Design the long side member of a lift table's roller deck. The deck is 2,300 mm long, including a 4 mm closing plate on each end of this member.

Ten roller bearings stand on its top. Measured from mid-length, their axes lie at ±91.3, ±353.2, ±615.2, ±845.3 and ±1,075.5 mm. Each foot is 127 x 38 mm, with two M10 bolts 95 mm apart, on a line 28 mm in from the deck's outer edge. The bolts' threads are in a 25 x 10 mm flat bar that this member must house, close under the bearings.

Six cross tubes, 50 mm wide, are welded to its inner face at ±160, ±805 and ±1,125 mm. They reach at most 100 mm below the bearing seats.

Each bearing brings 1.5 kN from a full stack. Indoors, wood dust. We need 120 a year.

The member needs a flat top for the bearings, a hollow for the threaded bar and a full-height face for the cross tubes. A rectangular tube gives all three, so I saw it from 100 x 50 x 5 mm S235, 2,292 mm long, which leaves 4 mm at each end for the closing plates.

The longest gap between cross tubes is 645 mm. Two bearings stand in it, each about 190 mm from a support: 1.47 kN x 0.19 m = 0.28 kN m. At a 14 mm hole in the top wall that is about 10 MPa, so strength doesn't decide the section; the seats and joints do.

Twenty 11 mm holes pass the M10 bolts. They lie 3 mm off the tube's middle, because the bearing line is 28 mm from the edge and the tube's middle 25 mm. Under each bearing, a 14 mm hole lets the threaded bar be plug-welded to the top wall. Only the top wall is drilled.

CAD program (build123d, mm):

```python
"""Deck side."""

from itertools import accumulate
from build123d import *

UP = (0, 0, 1)
RIGHT = (1, 0, 0)
LEFT = (-1, 0, 0)
BACK = (0, 1, 0)
CLEAR = {3: 3.4, 4: 4.5, 5: 5.5, 6: 6.6, 8: 9, 10: 11, 12: 13.5, 16: 17.5}  # ISO 273, medium
PILLOW_BOLTS = 95
CHAIN_P = 15.875
SPROCKET_N = 15
SHORT_LINKS, MIDDLE_LINKS, LONG_LINKS, LINE_LINKS = 38, 44, 48, 58
CENTRES = {links: (links - SPROCKET_N) / 2 * CHAIN_P for links in (SHORT_LINKS, MIDDLE_LINKS, LONG_LINKS, LINE_LINKS)}
DECK_L = 2300
DECK_W = 1420
TUBE_W = 50
TUBE_H = 100
TUBE_R = 6
RIM_WALL = 5
PLUG_WELD_D = 14
ROLLER_FACE = 1300
BEARING_OFF = 32
ROLLER_LINKS = [MIDDLE_LINKS] * 2 + [LONG_LINKS] * 2 + [SHORT_LINKS] + [LONG_LINKS] * 2 + [MIDDLE_LINKS] * 2
ROLLER_GAPS = [CENTRES[links] for links in ROLLER_LINKS]
ROLLERS_X = list(accumulate(ROLLER_GAPS, initial=(DECK_L - sum(ROLLER_GAPS)) / 2))
ROLLER_END_Y = (DECK_W + ROLLER_FACE) / 2
NUT_BAR_Y = DECK_W - ROLLER_END_Y - BEARING_OFF - TUBE_W / 2  # from the middle of a deck side
CAP_T = 4


def on(x, y, z, way=UP, along=None):
    """A place whose own z points that way, and whose own x points along."""
    return Location(Plane((x, y, z), x_dir=along or (BACK if way in (LEFT, RIGHT) else RIGHT), z_dir=way))


def pair(gap, middle=0):
    return [middle - gap / 2, middle + gap / 2]


def drill(d, mouths, depth, way=UP):
    """Holes into the face that looks that way."""
    with Locations(*[on(*mouth, way) for mouth in mouths]):
        Cylinder(d / 2, depth, align=(Align.CENTER, Align.CENTER, Align.MAX), mode=Mode.SUBTRACT)


def box_section(width, height, wall, corner):
    with BuildSketch(Plane.YZ) as section:
        RectangleRounded(width, height, corner)
        RectangleRounded(width - 2 * wall, height - 2 * wall, corner - wall, mode=Mode.SUBTRACT)
    return section.sketch


def bearing_bolts(z):
    return [(x, NUT_BAR_Y, z) for roller in ROLLERS_X for x in pair(PILLOW_BOLTS, roller - DECK_L / 2)]


with BuildPart() as side:
    extrude(box_section(TUBE_W, TUBE_H, RIM_WALL, TUBE_R), amount=DECK_L / 2 - CAP_T, both=True)
    drill(CLEAR[10], bearing_bolts(TUBE_H / 2), RIM_WALL)
    drill(PLUG_WELD_D, [(x - DECK_L / 2, NUT_BAR_Y, TUBE_H / 2) for x in ROLLERS_X], RIM_WALL)

result = side.part
```
